In a locking clamp this strut carries 2,860 N from the moving handle to the tip of an adjusting screw. Its first pivot, a 5 mm rivet between walls 5.8 mm apart, is the origin. When locked, its other end is centred at (40.8, 14.7) in a tube of 7.5 mm bore that runs along x; towards its lips the bore is deeper, 8.15 mm in all, and still 7.7 mm at the rear end of the heel's travel. There it butts on the screw's flat tip, slides 17 mm along the bore and swings by about 30°. It reaches in through a 3.3 mm slot between the tube's lips, which must keep it from falling out; the slot's front end is 6 mm wide for entry.

The handle stops against the strut when locked, on two rims at y = -3.9 between x = 15 and 30, 4.2 mm wide overall. These rims later lift it to release, at first best near x = 30. The strut must also stop the handle at about 72° open, against the floor ahead of the origin. 100,000 a year.

The strut has to be thick at both ends and thin between them, which suits a forging. It is C45, struck in closed dies, coined to thickness, drilled, hardened to 42 HRC and plated.

The eye is 5.5 mm thick and fills the handle with 0.15 mm a side, which is closer than hot forging holds, hence the coining. A 7 mm ramp thins it to a 2.5 mm neck, which has 0.4 mm a side in the slot. The neck is at least about 6.5 mm deep, so 2,860 N gives about 175 MPa. Taken as 2.5 mm thick over the whole 43 mm, it would buckle only near 9,000 N.

The heel is a head 7 mm across and 5.5 mm wide. It passes the 6 mm mouth but not the 3.3 mm slot, and its sides are bevelled to fit the round bore. The bevels' outer edges clear the top of the bore by less than 0.1 mm, but towards the lips it is 0.65 mm deeper than round, and still 0.2 mm at the rear, so a head forged 0.2 mm large sits a little lower and still slides.

A lug on the lower edge lands on the rims. It is shaped as a rocker, so that lifting starts at its rear end. A spur ahead of the eye is the open stop.

The part in FreeCAD (millimetres):

```python
"""Link, drawn in the clamp's axes: its first pivot is at PIVOT_C, not at the origin."""

import math

import FreeCAD as App
import Part
from FreeCAD import Vector

SCREW_Y = -3
PIVOT_C = (14.7, -17.7)  # link in the moving handle; locked, it stands 1 past the line from the handle's other pivot to the heel
HEEL = (55.5, SCREW_Y)  # middle of the link's heel, which butts on the screw
JAW_T = 5.5
HOLE_D = 5.15
DRAFT, JAW_EDGE_R = 5, 1
NECK_T = 2.5  # of the link, where it runs between the barrel's lips
STOP_Y = -21.6
LINK_T, HEEL_R, HEEL_FACE_R = JAW_T, 3.5, 2.4
RAMP_AT, RAMP_L, RAMP_ANGLE = (17, -14), 7, 70
LUG_Y = STOP_Y - 0.05  # the lug's ridge reaches just between the two rims that it lands on
LINK = [
    (1.5, -17.1, 1.5),  # this spur meets the handle's floor and ends the opening, while the heel is still behind the lips
    (25, -10.1, 8), (31.5, -10, 5), (35.7, -6.8, 6), (54.7, 0.2, 1), (56.5, -6.1, 1), (41, -12.4, 6), (38.3, -17, 2),
    (45, LUG_Y, 0.8), (38, LUG_Y, 25), (28.5, LUG_Y + 2.1, 5),  # the lug is a rocker: the rims first lift it at its rear end
    (15, -23.2, 6)]


def outline(corners, z=0):
    """A flat outline from its clockwise corners, drawn in by the draft at height z."""
    inset = z * math.tan(math.radians(DRAFT))
    height = Vector(0, 0, z)
    points = [Vector(x, y, 0) for x, y, _ in corners]
    arcs = []
    for i, (_, _, r) in enumerate(corners):
        corner = points[i]
        back = (points[i - 1] - corner).normalize()
        ahead = (points[(i + 1) % len(points)] - corner).normalize()
        half = back.getAngle(ahead) / 2
        inward = (back + ahead).normalize()
        centre = corner + inward * (r / math.sin(half))
        tangent = r / math.tan(half)
        convex = back.cross(ahead).z > 0
        radius = r - inset if convex else r + inset
        start = centre + (corner + back * tangent - centre).normalize() * radius
        middle = centre - inward * radius
        end = centre + (corner + ahead * tangent - centre).normalize() * radius
        arcs.append((start + height, middle + height, end + height))

    edges = []
    for i, (start, middle, end) in enumerate(arcs):
        edges.append(Part.Arc(start, middle, end).toShape())
        edges.append(Part.LineSegment(end, arcs[(i + 1) % len(arcs)][0]).toShape())
    return Part.Wire(edges)


def forging(corners, thickness):
    """A flat forging, with draft both ways from the parting and rounded edges."""
    half = Part.makeLoft([outline(corners), outline(corners, thickness / 2)], True, True)
    top = max(half.Faces, key=lambda face: face.CenterOfMass.z)
    half = half.makeFillet(JAW_EDGE_R, top.Edges)
    return half.fuse(half.mirror(Vector(0, 0, 0), Vector(0, 0, 1)))


def link_forging():
    link = forging(LINK, LINK_T)

    profile = [(0, LINK_T / 2), (RAMP_L, NECK_T / 2), (40, NECK_T / 2), (40, LINK_T), (0, LINK_T), (0, LINK_T / 2)]
    for side in (1, -1):
        ramp = Part.Face(Part.makePolygon([Vector(x, -50, side * z) for x, z in profile])).extrude(Vector(0, 100, 0))
        ramp.rotate(Vector(0, 0, 0), Vector(0, 0, 1), RAMP_ANGLE)
        ramp.translate(Vector(*RAMP_AT, 0))
        link = link.cut(ramp)

    profile = [
        (0, -LINK_T / 2), (HEEL_FACE_R, -LINK_T / 2), (HEEL_R, -NECK_T / 2),
        (HEEL_R, NECK_T / 2), (HEEL_FACE_R, LINK_T / 2), (0, LINK_T / 2), (0, -LINK_T / 2)]
    heel = Part.Face(Part.makePolygon([Vector(x, 0, z) for x, z in profile]))
    heel = heel.revolve(Vector(0, 0, 0), Vector(0, 0, 1), 360)
    heel.translate(Vector(*HEEL, 0))
    return link.fuse(heel)


pivot_hole = Part.makeCylinder(HOLE_D / 2, 2 * LINK_T, Vector(*PIVOT_C, -LINK_T))

result = link_forging().cut(pivot_hole).removeSplitter()
Part.show(result)
```
